A pump motor's 128 mm fan needs a cover that guards it and guides its air. Distances run rearward from the front of the rear shield's four stop arms; radii are from the shaft's axis.

- The fan fills 25 to 56 mm. Air enters behind and leaves forward.
- In front of the fan, the frame's fins and the shield's webs leave gaps of at most 8.5 mm.
- Stop arms, 6 mm wide and 3 thick: 12° either side of the top, to 76.5 mm radius, and 34° either side of the bottom, to 85.
- Two rigid barbs, 11 mm wide: tips 71.5 mm aside and 43 below the axis, holding faces at 7 mm.
- M4 threads at top and bottom, 7 mm back, in faces at 74 mm radius.
- No finger may reach the fan. Removal needs a tool.
- A screwdriver must reach the shaft's end, at 43 mm.
- It should continue the side fins: ±5.25 mm from the axis, then every 10.5.
- 40 °C, splashes; 20,000 a year.

The wall stands about 9 mm from the fan at its nearest, and that ring is the air's way forward. At the corners it widens to about 20 mm, enough for a finger, so from the front the fan is guarded by the fins and webs, not by the cowl alone.

Air enters through 15 rows of slots 4 mm high, too narrow for a finger. They run on round the rear edge's 18 mm radius, which adds inlet area. Three uprights shorten the bars between them. A 7 mm hole in the middle lets a screwdriver through to the shaft.

Four notches in the front rim, 6.4 mm wide and 3 deep, sit on the stop arms and so centre the cowl. The barbs are rigid, so the cowl's wall, 2 mm of polypropylene, springs nearly 2 mm to pass them. The barbs then sit in 12 × 2.5 mm windows with 0.25 mm of play, and two M4 screws make removal need a tool.

It is injection moulded with 2° of draft. Slides form the windows and screw holes. Seven low flutes on each side carry on the lines of the fins.

The part in build123d (millimetres):

```python
"""Cowl."""

from build123d import *

SIDE_FINS = 10
FIN_PITCH = 10.5
ARM_T = 3
COWL_HALF, COWL_SIDE_R, COWL_CORNER, COWL_L, COWL_EDGE, COWL_WALL = 76.5, 200, 40, 69, 18, 2
GRILLE_ROWS, GRILLE_PITCH, GRILLE_SLOT, GRILLE_HALF, FLUTES, FLUTE_L = 15, 8, 4, 72, 7, 36
DRIVER_HOLE = 7
CATCH_ANGLE = 12.5
CATCH_Z = 7
CATCH_PLAY = 0.25
WINDOW = (12, 2.5)
CATCHES = [(0, -CATCH_ANGLE), (180, CATCH_ANGLE)]  # side of the cowl, and angle along its arc
COWL_SEAT = 76
COWL_SEAT_D = 9
COWL_HOLE = 4.5
STOPS, STOP_W = [(78, 76.5), (-56, 85)], 6  # angle and reach of each pair of arms
ON_BASE = (Align.CENTER, Align.CENTER, Align.MIN)
STOP_PLACES = [Rot(Z=turn) * Pos(r) for a, r in STOPS for turn in (a, 180 - a)]
CATCH_PLACES = [Rot(Z=a) * Pos(COWL_HALF - COWL_SIDE_R) * Rot(Z=lean) * Pos(COWL_SIDE_R - COWL_WALL) for a, lean in CATCHES]
WINDOW_PLACES = [Pos(p.position.X, p.position.Y, CATCH_Z - CATCH_PLAY) * Rot(Z=a) for p, (a, _) in zip(CATCH_PLACES, CATCHES)]
COWL_SCREW_PLACES = [Rot(Z=a) * Location((0, COWL_SEAT, CATCH_Z), (-90, 0, 0)) for a in (0, 180)]
FIN_HEIGHTS = [(k - (SIDE_FINS - 1) / 2) * FIN_PITCH for k in range(SIDE_FINS)]


def cowl_outline(inset):
    with BuildSketch() as outline:
        Circle(2 * COWL_HALF)
        for place in PolarLocations(COWL_SIDE_R - COWL_HALF, 4).local_locations:
            with Locations(place):
                Circle(COWL_SIDE_R - inset, mode=Mode.INTERSECT)
        fillet(outline.vertices(), COWL_CORNER - inset)
    return outline.sketch


def cowl_form(inset):
    with BuildPart() as form:
        extrude(cowl_outline(inset), COWL_L - inset, taper=2)
        fillet(form.edges().group_by(Axis.Z)[-1], COWL_EDGE - inset)
    return form.part


with BuildPart() as cowl:
    with BuildSketch():  # low flutes carry the line of the fins on
        with Locations(*[(0, h) for h in FIN_HEIGHTS[-FLUTES:]]):
            Rectangle(3 * COWL_HALF, 4.8)
    extrude(amount=FLUTE_L, taper=1)
    extrude(cowl_outline(-0.7), FLUTE_L, taper=2.8, mode=Mode.INTERSECT)
    add(cowl_form(0))
    add(cowl_form(COWL_WALL), mode=Mode.SUBTRACT)
    with BuildSketch(Plane.XY.offset(COWL_L)):  # the grille runs round the rear edge
        for row in range(GRILLE_ROWS):
            h = (row - GRILLE_ROWS // 2) * GRILLE_PITCH
            reach = (GRILLE_HALF ** 3 - abs(h) ** 3) ** (1 / 3)
            with Locations((0, h)):
                Rectangle(2 * reach, GRILLE_SLOT)
        with GridLocations(32, 0, 3, 1):
            Rectangle(3, 2 * COWL_HALF, mode=Mode.SUBTRACT)
        Rectangle(2 * DRIVER_HOLE, GRILLE_PITCH, mode=Mode.SUBTRACT)
        Circle(DRIVER_HOLE / 2)
    extrude(amount=-COWL_EDGE, taper=2, mode=Mode.SUBTRACT)
    with Locations(*WINDOW_PLACES):
        Box(12, *WINDOW, align=ON_BASE, mode=Mode.SUBTRACT)
    with Locations(*COWL_SCREW_PLACES):
        Hole(COWL_HOLE / 2, 2 * COWL_WALL)
        Cylinder(COWL_SEAT_D / 2, 1, align=ON_BASE, mode=Mode.SUBTRACT)
    with BuildSketch():  # notches for the shield's arms
        with Locations(*STOP_PLACES):
            Rectangle(16, STOP_W + 0.4)
    extrude(amount=ARM_T, taper=2, mode=Mode.SUBTRACT)

result = cowl.part
```
